- A one-way door in a robot vacuum's dust bin. Shut while the robot cleans, it opens when the dock sucks the bin empty.
- It works inside the bin's inlet, an upright shaft about 50 mm wide and 15 mm deep, open at the top.
- Datum: the lower corner of a notch in the shaft's wide wall. The notch is 26 mm wide and 17 mm high, up to the shaft's rim.
- Flat wall is free for about 11 mm beyond one side of the notch, 7 mm beyond the other and 3.8 mm below it.
- Cleaning: pressure is higher in the shaft. Emptying: higher in the bin.
- Must open by itself at well under 1 kPa.
- Dust, hair, grit; thousands of cycles.
- 300,000 a year.

A hinge would clog with hair, so the flap is its own hinge: a strip of 0.8 mm EPDM, bonded at one end to the inside of the shaft. Cleaning pressure lays it over the notch, and the dock's suction peels it away.

It is 40 mm long and 19.8 mm high. Of the length, 10 mm is bond area, 26 mm covers the notch and 4 mm laps the far side. It also laps the wall 2.8 mm below the notch and ends flush with the rim on top.

With 30 mm free and a rubber modulus of about 5 MPa, some 20 Pa lifts the tip by 10 mm, so it opens long before dust starts to move. The shaft's far wall, 15 mm away, stops it from folding over. The part is flat, so a steel-rule die cuts it from sheet; 2 mm corners keep tears from starting.

CAD program (build123d, mm):

```python
"""Bin flap. Bonded at one end inside the inlet: the robot's fan draws it shut, the dock's blower open.

x runs along the flap to its free end at x = 0, y is up and z points to the wall.
The origin lies 4 beyond the notch's lower corner at the free end, and 3.8 below it, at the shaft's foot."""

import math
from build123d import *

DRAFT = 0.6
BIN_Z = 53.2
BIN_TOP = 84


def rect(x0, x1, y0, y1, r=0, less=0):
    """A rectangle between those edges, set in by less, with corner radius r."""
    w, h = abs(x1 - x0) - 2 * less, abs(y1 - y0) - 2 * less
    with BuildSketch() as sketch:
        with Locations(((x0 + x1) / 2, (y0 + y1) / 2)):
            RectangleRounded(w, h, max(r - less, 0.8)) if r else Rectangle(w, h)
    return sketch.sketch


def drafted(sketch, z0, z1, angle=DRAFT):
    """The sketch drawn from z0 to z1, narrowing on the way."""
    way, solids = Vector(0, 0, math.copysign(1, z1 - z0)), []
    for face in sketch.faces():
        with BuildPart() as part:
            extrude(Pos(0, 0, z0) * face, abs(z1 - z0), dir=way)
            if angle:
                flanks = [f for f in part.faces() if f.bounding_box().size.Z > abs(z1 - z0) / 2]
                draft(flanks, Plane((0, 0, z0), z_dir=way), angle)
        solids += part.solids()
    return Part(solids)


def prism(sketch, z0, z1, mode=Mode.ADD, angle=DRAFT):
    add(drafted(sketch, z0, z1, angle), mode=mode)


def straight(sketch, z0, z1, mode=Mode.ADD):
    prism(sketch, z0, z1, mode, 0)


INLET_TOP = BIN_TOP - 10
FLAP_W = 40
FLAP_T = 0.8

with BuildPart() as part:
    straight(rect(-FLAP_W, 0, 1, INLET_TOP - BIN_Z, 2), 0, FLAP_T)

result = part.part
```
